- Fixed axle of a hub-motor wheel on an indoor robot; 2,000 a year. Positions are along the axle from the middle of the tyre, outboard positive.
- Two 17 × 35 × 10 ball bearings at −23 to −13 and 8 to 18. Their outer rings turn; a wave washer, 0.9 high as fitted, preloads the inboard one from its outboard side.
- Shaft seal for 17 mm at −32 to −25.
- Motor stator: bore 20 with two flats 18 apart, from 0 to 7.5. It must not turn or creep.
- Suspension arm, 20 thick, centred at −45: a slot 17.2 wide, with clamping faces 14 apart above and below.
- Four leads of 2.4 mm and one of 1.8 run from the inboard end to the stator, which they reach near −5.
- Loads: 350 N upward and 280 N sideways at the tyre's tread, 86.5 from the axle's centre, and 18 N m of motor torque.

Everything slides on from the two ends, so the thickest place is a 22 mm collar from −12.1 to 0: the wave washer bears on one side and the stator on the other. I turn it from C45 bar, with all seats in one chucking so that the bearings line up. The journals are 16.99, for standing inner rings may slide; the stator's seat is 20.04, a press fit, with flats 18 across for the torque.

Milled flats 14 across take the arm's clamp. They are 20.6 long for a 20 mm arm, and the full round at both ends stops the axle from sliding out. The worst section is here: 350 N × 34.7 mm + 280 N × 86.5 mm = 36 N m, about 96 MPa with the bore taken off.

A 9 mm blind bore carries the leads, and a slot 8.5 × 10 through the collar lets them out at −6. The bore's mouth is chamfered.

CAD program (FreeCAD, mm):

```python
"""Axle."""

import math
import FreeCAD as App
import Part
from FreeCAD import Vector

TRACK = 380
BEARING_BORE = 17
BEARING_W = 10
INNER_BEARING_Z = -23
OUTER_BEARING_Z = 8
AXLE_END, AXLE_TIP, AXLE_BORE, AXLE_FLATS, AXLE_COLLAR_D, STATOR_BORE = -63, 17.5, 9, 14, 22, 20
WIRE_SLOT_W, WIRE_SLOT_L, WIRE_SLOT_Z = 8.5, 10, -6
WAVE_WASHER_H = 0.9
ARM_X = 145
ARM_W = 20
FLATS_L, STATOR_FLATS = ARM_W + 0.6, 18


def tan(degrees):
    return math.tan(math.radians(degrees))


FLATS_Z = ARM_X - TRACK / 2
JOURNAL_D, STATOR_SEAT_D = BEARING_BORE - 0.01, STATOR_BORE + 0.04  # g6: the inner rings stand still and slide on; a press fit under the stator
COLLAR_Z = INNER_BEARING_Z + BEARING_W
WASHER_SEAT_Z = COLLAR_Z + WAVE_WASHER_H  # a wave washer takes up the stack's scatter
AXLE = [(JOURNAL_D / 2 - 1, AXLE_END), (JOURNAL_D / 2, AXLE_END + 1), (JOURNAL_D / 2, WASHER_SEAT_Z), (AXLE_COLLAR_D / 2, WASHER_SEAT_Z), (AXLE_COLLAR_D / 2, 0), (STATOR_SEAT_D / 2, 0),
        (STATOR_SEAT_D / 2, OUTER_BEARING_Z - 0.5), (STATOR_SEAT_D / 2 - 0.5, OUTER_BEARING_Z), (JOURNAL_D / 2, OUTER_BEARING_Z), (JOURNAL_D / 2, AXLE_TIP - 0.7), (JOURNAL_D / 2 - 0.7, AXLE_TIP)]
AXLE_BORE_END = WIRE_SLOT_Z + WIRE_SLOT_L / 2 - 2

corners = [(AXLE_BORE / 2, AXLE_END + 0.6 / tan(30)), (AXLE_BORE / 2 + 0.6, AXLE_END), *AXLE, (0, AXLE_TIP), (0, AXLE_BORE_END + AXLE_BORE / 2 / tan(70)), (AXLE_BORE / 2, AXLE_BORE_END)]
profile = Part.makePolygon([Vector(x, 0, z) for x, z in corners + corners[:1]])
axle = Part.Face(profile).revolve(Vector(0, 0, 0), Vector(0, 0, 1), 360)

cuts = []
for side in (-1, 1):
    y = side * (AXLE_FLATS / 2 + 2)
    cuts.append(Part.makeBox(AXLE_COLLAR_D, 4, FLATS_L, Vector(-AXLE_COLLAR_D / 2, y - 2, FLATS_Z - FLATS_L / 2)))
for side in (-1, 1):  # flats that take the stator's torque
    y = side * (STATOR_FLATS / 2 + 2)
    cuts.append(Part.makeBox(AXLE_COLLAR_D, 4, OUTER_BEARING_Z + 1, Vector(-AXLE_COLLAR_D / 2, y - 2, 0)))

# the leads' way out to the stator
r = WIRE_SLOT_W / 2
y = -AXLE_COLLAR_D
low = WIRE_SLOT_Z - WIRE_SLOT_L / 2 + r
high = WIRE_SLOT_Z + WIRE_SLOT_L / 2 - r
slot = Part.Wire([
    Part.LineSegment(Vector(r, y, low), Vector(r, y, high)).toShape(),
    Part.Arc(Vector(r, y, high), Vector(0, y, high + r), Vector(-r, y, high)).toShape(),
    Part.LineSegment(Vector(-r, y, high), Vector(-r, y, low)).toShape(),
    Part.Arc(Vector(-r, y, low), Vector(0, y, low - r), Vector(r, y, low)).toShape(),
])
cuts.append(Part.Face(slot).extrude(Vector(0, 2 * AXLE_COLLAR_D, 0)))

for tool in cuts:
    axle = axle.cut(tool)

result = axle.removeSplitter()
Part.show(result)
```
